Inside a robot's hull, this part takes the four M3 screws that hold a motor carrier to the outside of a 2.5 mm aluminium wall. Measured from the drive axis, the screws lie at ±18 mm along the hull and ±13 mm in height, and their ends reach 3.5 mm past the wall's inner face. A gearbox of 32 mm diameter passes through the wall on that axis. It is already in place when this part is fitted, from the motor's free end. The hull's floor lies 19.65 mm below the axis. The track pulls on the carrier along the hull with up to 80 N, 29 mm outside the wall, and the motor's torque peaks at 1.7 N m. 400 are needed a year.

Four loose nuts behind a motor would be hard to hold, and threads in 2.5 mm aluminium would be weak. One steel plate, 3 mm thick, gives each M3 screw six turns of thread. The track's moment is 80 N × 29 mm = 2.3 N m; over the 36 mm between the screws along the hull, the way the track pulls, that is about 32 N a screw.

The bore is 32.4 mm, so the plate slides along the gearbox, which centres it. A slight turn by hand then lines up the threads. Round the bore runs a ring 39 mm across, with corners for the screws.

A closed ring would reach 19.5 mm below the axis, only 0.15 mm off the floor. I cut it open there by 20 mm, which leaves about 2 mm under the lower corners. The outline is laser-cut, the holes are drilled and tapped in a jig, and the plate is zinc plated.

CAD program (CadQuery, mm):

```python
"""Nut plate. Slides along the gearmotor, which centres it, up to the wall, where it bears on z = 0."""

import cadquery as cq

SLEEVE_BORE = 32.4
SLEEVE_SCREWS = [(a * 18, b * 13) for a in (-1, 1) for b in (-1, 1)]
NUT_PLATE_T, NUT_PLATE_EDGE, NUT_PLATE_BOW, NUT_PLATE_MOUTH = 3, 4.5, 39, 20  # takes the sleeve's screws inside the wall


def nut_plate():
    """Open below, so that it stays off the hull's floor."""
    u, v = max(SLEEVE_SCREWS)
    bow = cq.Workplane("XY").circle(NUT_PLATE_BOW / 2).extrude(NUT_PLATE_T)
    bore = cq.Workplane("XY").circle(SLEEVE_BORE / 2).extrude(NUT_PLATE_T)
    mouth = (
        cq.Workplane("XY")
        .center(0, -NUT_PLATE_BOW / 2)
        .rect(NUT_PLATE_MOUTH, NUT_PLATE_BOW)
        .extrude(NUT_PLATE_T)
    )
    return (
        cq.Workplane("XY")
        .rect(2 * (u + NUT_PLATE_EDGE), 2 * (v + NUT_PLATE_EDGE))
        .extrude(NUT_PLATE_T)
        .edges("|Z")
        .fillet(NUT_PLATE_EDGE)
        .union(bow)
        .cut(bore)
        .cut(mouth)
    )


result = (
    nut_plate()
    .faces(">Z")
    .workplane(origin=(0, 0, NUT_PLATE_T))
    .pushPoints(SLEEVE_SCREWS)
    .hole(3)  # M3
)
```
